Rubber safety strips run along both sides of a driverless vehicle and stop it on contact. The rail sought here holds one strip.

- Datum: x from the vehicle's middle, y outward from the frame's side plate.
- The strip is 26 mm high. Its foot is 22 mm wide and 5 mm deep, behind a neck 20.4 mm wide and 2 mm long. It has room for low screw heads.
- M5 threads in the side plate at x = ±220, ±620 and ±1,000, with shims that hold the rail's back at y = 5.
- The 3 mm skin hangs between plate and rail with 1 mm of play on each face.
- A bush for the strip's lead needs an 8.5 mm hole at x = -345.
- The end rails begin at x = ±1,042.
- Obstacles may push anywhere along it.
- Indoor use, with knocks and oil; 40 rails a year.

The strip wants the same section over two metres, which is what an extrusion gives. Channel in 6063-T6 is sawn to length and drilled in a jig, which suits 40 a year.

The section is 26 mm high, to match the strip, and 10 mm deep. A 3 mm web takes the screws. Flanges 2 mm thick end in lips that stand in by 0.8 mm, which hold the foot but let it snap in.

The length of 2,076 mm leaves 4 mm before each end rail. Six 5.5 mm holes sit on the web's centreline, with the lead's hole at x = -345.

The longest span between screws is 440 mm. A hard push in its middle can bend the rail only 2 mm before skin and side plate back it up. That means about 14 N m and 125 MPa at a screw hole, which the alloy springs back from.

Nearer a screw, the same 2 mm bends the rail more sharply. At 150 mm from one it takes about 350 N and means 23 N m and 205 MPa, over the alloy's yield of 170 MPa. From about 290 N there, the rail may stay slightly bent. The backing keeps that under 2 mm, so the skin still comes free. After a hard knock, check that the strip's foot sits behind both lips, and replace a rail that no longer holds it.

The part in CadQuery (millimetres):

```python
"""Side rail. Here y = 0 is the rail's back, which sits 5 mm out from the side plate, and z = 0 is its mid-height."""

import cadquery as cq

RAIL_H, RAIL_W, RAIL_WEB, RAIL_FLANGE, RAIL_LIP = 26, 10, 3, 2, 0.8
RAIL_JOINT = 1040
RAIL_GAP = 4
SIDE_SCREWS_X = (-1000, -620, -220, 220, 620, 1000)
LEAD_D = 8.5
SIDE_LEAD_X = -345
M5 = 5
CLEAR = {3: 3.4, 4: 4.5, 5: 5.5, 6: 6.6, 8: 9, 10: 11, 12: 13.5}

RAIL_SLOT = RAIL_H / 2 - RAIL_FLANGE
RAIL_HALF = [(0, RAIL_H / 2), (RAIL_W, RAIL_H / 2), (RAIL_W, RAIL_SLOT - RAIL_LIP), (RAIL_W - RAIL_FLANGE, RAIL_SLOT - RAIL_LIP),
             (RAIL_W - RAIL_FLANGE, RAIL_SLOT), (RAIL_WEB, RAIL_SLOT)]
RAIL_SECTION = [*RAIL_HALF, *((u, -v) for u, v in reversed(RAIL_HALF))]
SIDE_RAIL_X = RAIL_JOINT - RAIL_GAP / 2


def make_side_rail():
    return (
        cq.Workplane("YZ")
        .polyline(RAIL_SECTION)
        .close()
        .extrude(SIDE_RAIL_X, both=True)
        .copyWorkplane(cq.Workplane("XZ"))
        .pushPoints([(x, 0) for x in SIDE_SCREWS_X])
        .circle(CLEAR[M5] / 2)
        .cutBlind(-RAIL_WEB)
        .copyWorkplane(cq.Workplane("XZ"))
        .pushPoints([(SIDE_LEAD_X, 0)])
        .circle(LEAD_D / 2)
        .cutBlind(-RAIL_WEB)
    )


result = make_side_rail()
```
